Beneath the blade of a post-trimming mower, a free-turning part slides over the ground and carries the cutting head.

Datum: its upper face at the centre, z up.

- Bearing hub above: a flange 82 mm across, with four M5 screws on a 66 mm circle. The bearing, 47 mm outside, ends flush at z = 0 and must be kept from dropping out.
- A bolt with a 28 mm washer must reach the spindle through the middle from below.
- A wear ring, 92 mm across and 7 mm thick, is held beneath by the same screws.
- The blade sweeps a radius of 200 mm; its underside is at z = 36.
- The ground can press on the outer edge with 1.1 kN.
- It meets turf, kerbs and stones, and must ride up over them.

150 a year.

To climb over an edge from any direction, the part is a shallow dish. Its floor is flat to a radius of 70 mm, which seats the hub and the wear ring. From there a cone rises by 16 mm to a radius of 185 mm, a slope of 8 degrees.

That falls short for full kerbs and large stones. The rim's lower edge stands 23 mm above the wear ring's underside, so the dish rides up only over edges lower than that; a higher one butts against the rim, and from 47 mm up it reaches the blade. No dish under this blade can rise far enough: even if its rim touched the blade, the lower edge would stand only 43 mm above the ring's underside. A dish that reached out past the blade and above it would keep the grass away.

So the need isn't met for full kerbs and large stones. The head must be raised clear of them beforehand, with the blade stopped: by 100 mm for a kerb of 100 mm. The lead engineer must choose how before the dish is made: by hand, with the height screw, which gives 110 mm; or by a powered lift, which is quicker at each kerb but adds a drive to the head. The height screw is proposed, as it needs no new part. With either, a large stone that nobody sees can still reach the blade, and the mower's instructions must warn of kerbs and stones.

The rim ends 20 mm below the blade and about 15 mm inside its circle, so the blade's tips meet grass that the dish hasn't yet pressed down.

The centre hole is 40 mm: wide enough for the 28 mm washer, but small enough to hold the bearing's outer ring by 3.5 mm all round.

It is 4 mm S355, spun over a former from a laser-cut blank, since a press tool wouldn't pay at 150 a year. The cone stiffens the sheet against the load at its edge; a proof load of 1.1 kN has to confirm the thickness.

The part in FreeCAD (millimetres):

```python
"""Glide dish."""

import FreeCAD as App
import Part
from FreeCAD import Vector
from math import atan2, cos, radians, sin, tan

dish_r = 185
dish_flat_r = 70
dish_rise = 16
dish_t = 4
dish_hole = 40
dish_pcd = 66
bend_r = 10
clear = {3: 3.2, 4: 4.5, 5: 5.5, 6: 6.6, 8: 9, 10: 11, 12: 13.5, 16: 17.5}


def polar(r, angle):
    return (r * cos(radians(angle)), r * sin(radians(angle)))


def ring_of(pcd, count, start=0):
    return [polar(pcd / 2, start + 360 * k / count) for k in range(count)]


def dish_section():
    """The section of the bent sheet in the XZ plane, with inside radius bend_r."""
    slope = atan2(dish_rise, dish_r - dish_flat_r)
    bend_x = dish_flat_r - bend_r * tan(slope / 2)

    def on_bend(r, angle):
        return Vector(bend_x + r * sin(angle), 0, bend_r - r * cos(angle))

    upper = [on_bend(bend_r, a) for a in (0, slope / 2, slope)]
    lower = [on_bend(bend_r + dish_t, a) for a in (slope, slope / 2, 0)]
    rim_top = Vector(dish_r, 0, dish_rise)
    rim_bottom = rim_top + Vector(dish_t * sin(slope), 0, -dish_t * cos(slope))
    axis_top = Vector(0, 0, 0)
    axis_bottom = Vector(0, 0, -dish_t)
    edges = [
        Part.LineSegment(axis_top, upper[0]).toShape(),
        Part.Arc(*upper).toShape(),
        Part.LineSegment(upper[2], rim_top).toShape(),
        Part.LineSegment(rim_top, rim_bottom).toShape(),
        Part.LineSegment(rim_bottom, lower[0]).toShape(),
        Part.Arc(*lower).toShape(),
        Part.LineSegment(lower[2], axis_bottom).toShape(),
        Part.LineSegment(axis_bottom, axis_top).toShape(),
    ]
    return Part.Face(Part.Wire(edges))


def drill(d, points):
    """Through holes in the dish's floor."""
    return [Part.makeCylinder(d / 2, dish_t + 2, Vector(x, y, -dish_t - 1)) for x, y in points]


def make_glide_dish():
    """It runs free under the blade, and carries the head over the ground; its rim bears 1.1 kN. Its floor's upper face is z = 0."""
    part = dish_section().revolve(Vector(0, 0, 0), Vector(0, 0, 1), 360)
    holes = drill(dish_hole, [(0, 0)])
    holes += drill(clear[5], ring_of(dish_pcd, 4))
    return part.cut(holes)


result = make_glide_dish()
Part.show(result)
```
